- Front shell of a 25-pin D plug: guides the partner, earths it, and holds the insulator in.
- Datum: flange front. D opening 38.96 x 8.36 inside, corners 2.6, sides 10 degrees; mouth 5.9 ahead.
- Flange outline 53.04 x 12.55, corners 1.
- The partner's steel nose, 7.90 high, must be touched firmly each time it is mated.
- 4-40 screws (2.845) pass through at centres 47.04.
- A back shell's flange, 0.5 thick, lies flat behind, with 4.25 holes on the same centres. The two shells must stay together without added parts.
- The insulator behind pulls forward with up to 83 N.
- Indoors, 300 matings; 200,000 a year.

Guiding, earthing and fastening can all come from one piece of strip. The shell is drawn from 0.5 mm DC01 steel and nickel plated. The draw leaves a rounded bend behind the opening, on which the insulator seats.

Behind each screw hole the draw also raises a collar of 4.05 outside diameter. It passes through the back shell's 4.25 hole and is rolled out to a 4.9 rim, so no rivets are needed. The 3.05 bore clears the screw by 0.1 a side.

For earthing, eight dimples 0.2 deep stand along the upper wall and two of 0.35 in the middle of the lower one, where it springs most. They leave 8.36 - 0.55 = 7.81, so a 7.90 nose bows the walls by 0.09 in all. Their long ramps face the mouth and start 1.2 behind it. The walls have no slots, which keeps the mouth stiff.

The part in FreeCAD (millimetres):

```python
"""Plug shell."""

from math import radians, tan
import FreeCAD as App
import Part
from FreeCAD import Vector

D_SLOPE = 10
FLANGE_H, FLANGE_R, MOUNT_HOLE = 12.55, 1, 3.05
SHEET, BEND_R = 0.5, 0.3
PLUG_W, PLUG_H, PLUG_R, PLUG_DEPTH = 38.96, 8.36, 2.6, 5.9
PLUG_FLANGE, PLUG_CENTRES = 53.04, 47.04
DIMPLES, DIMPLE_PITCH, DIMPLE_W, DIMPLE_L, DIMPLE_AT = 8, 3.8, 1.8, 2.2, 2.5
DIMPLE_DEPTH, LOWER_DIMPLES, LOWER_DIMPLE_DEPTH, CREST = 0.2, 2, 0.35, 0.4
EYELET_RIM_D = 4.9
EYELET_RIM_H = 0.3

MOUNTS = [(-PLUG_CENTRES / 2, 0), (PLUG_CENTRES / 2, 0)]


def d_face(grow, z=0):
    """The connector's D, grown all round."""
    x, y = PLUG_W / 2 - PLUG_R, PLUG_H / 2 - PLUG_R
    narrow = x - 2 * y * tan(radians(D_SLOPE))
    points = [(-narrow, -y), (narrow, -y), (x, y), (-x, y), (-narrow, -y)]
    core = Part.Face(Part.makePolygon([Vector(px, py, 0) for px, py in points]))
    return core.makeOffset2D(PLUG_R + grow).translated(Vector(0, 0, z))


def d_edges(shape, z):
    """Selects the D's outline where it meets the flange at height z."""
    x, y = PLUG_W / 2 + 2 * SHEET, PLUG_H / 2 + 2 * SHEET
    box = App.BoundBox(-x, -y, z - 0.05, x, y, z + 0.05)
    return [e for e in shape.Edges if box.isInside(e.CenterOfMass)]


def dimple(y, depth, z):
    """A wedge under the face at y, from z on; its long ramp faces the shell's mouth."""
    points = [(y, z), (y, z + DIMPLE_L), (y - depth, z + CREST), (y, z)]
    profile = Part.makePolygon([Vector(-DIMPLE_W / 2, py, pz) for py, pz in points])
    return Part.Face(profile).extrude(Vector(DIMPLE_W, 0, 0))


def discs(radius, height, z):
    """A cylinder at each mount, from z upwards."""
    return [Part.makeCylinder(radius, height, Vector(x, y, z)) for x, y in MOUNTS]


# A flanged D of sheet, open at both ends
shell = Part.makeBox(
    PLUG_FLANGE, FLANGE_H, SHEET, Vector(-PLUG_FLANGE / 2, -FLANGE_H / 2, -SHEET)
)
shell = shell.makeFillet(FLANGE_R, [e for e in shell.Edges if e.BoundBox.ZLength > SHEET / 2])
shell = shell.fuse(d_face(SHEET).extrude(Vector(0, 0, PLUG_DEPTH))).removeSplitter()
shell = shell.makeFillet(BEND_R, d_edges(shell, 0))
shell = shell.cut(d_face(0, -SHEET).extrude(Vector(0, 0, PLUG_DEPTH + SHEET)))
shell = shell.makeFillet(BEND_R + SHEET, d_edges(shell, -SHEET))

# The collars are rolled over the back shell as eyelets
collars = discs(MOUNT_HOLE / 2 + SHEET, SHEET, -2 * SHEET)
rims = discs(EYELET_RIM_D / 2, EYELET_RIM_H, -2 * SHEET - EYELET_RIM_H)
hole_depth = 2 + 2 * SHEET + EYELET_RIM_H
holes = discs(MOUNT_HOLE / 2, hole_depth, 1 - hole_depth)
shell = shell.multiFuse(collars + rims).cut(holes).removeSplitter()
mouths = [
    e
    for e in shell.Edges
    if isinstance(e.Curve, Part.Circle)
    and abs(e.CenterOfMass.z) < 1e-4
    and abs(e.Curve.Radius - MOUNT_HOLE / 2) < 1e-4
]
shell = shell.makeFillet(BEND_R, mouths)

inners, outers = [], []
for count, depth, turn in ((DIMPLES, DIMPLE_DEPTH, 0), (LOWER_DIMPLES, LOWER_DIMPLE_DEPTH, 180)):
    inner = dimple(PLUG_H / 2, depth, DIMPLE_AT).rotated(Vector(), Vector(0, 0, 1), turn)
    outer = dimple(PLUG_H / 2 + SHEET, depth, DIMPLE_AT).rotated(Vector(), Vector(0, 0, 1), turn)
    for i in range(count):
        at = Vector((i - (count - 1) / 2) * DIMPLE_PITCH, 0, 0)
        inners.append(inner.translated(at))
        outers.append(outer.translated(at))

result = shell.multiFuse(inners).cut(outers).removeSplitter()
Part.show(result)
```
